- A counterweight that runs the full length of a spinning cage, opposite its load.
- Wanted: 11,000 to 13,000 g·mm about the rotor's axis, spread evenly along the length.
- Its axis is parallel to the rotor's, 128 mm from it.
- It spans two plates with 160 mm between their faces. Each has a blind seat 3 mm deep, bored to suit, and is welded round the rod.
- Other members set the plates' distance; this one must not.
- Room: the plates' rims are at radius 140 mm, and a 2.5 mm weld must fit inside.
- Speed 1,800 rpm.
- Deionised water, nitrogen, acid traces.
- 150 a year.

Stock diameters leave one good answer. In 316L, a 7.94 mm rod gives about 8,400 g·mm and a 12.7 mm rod over 21,000. At 9.525 mm the rod weighs 94 g, and 94 × 128 is 12,000 g·mm, in the middle of the range.

It is cut from bright bar and faced to 165.7 mm. The seats are 166 mm apart at their floors, so 0.3 mm of end play remains and the rod cannot push the plates apart. Both ends have a 0.5 mm chamfer.

At 1,800 rpm it pulls outward with 0.094 kg × 0.128 m × 35,500 /s² = 430 N. With both ends welded that bends it to about 68 MPa, well under the 170 MPa yield. The rod and its weld reach 135 mm from the axis, inside the rim.

CAD program (CadQuery, mm):

```python
"""Middle rod, drawn on its own axis with one end at z = 0; the rotor's axis is 128 mm away."""

import cadquery as cq

GAP = 160
EDGE = 0.5
SEAT_DEPTH = 3  # flat-bottomed seats locate the rods for welding
SEAT_PLAY = 0.3  # end play between the floors of the seats, so that other members alone set the gap
MIDDLE_D = 9.525
MIDDLE_L = GAP + 2 * SEAT_DEPTH - SEAT_PLAY

result = (
    cq.Workplane("XY")
    .circle(MIDDLE_D / 2)
    .extrude(MIDDLE_L)
    .edges("%CIRCLE")
    .chamfer(EDGE)
)
```
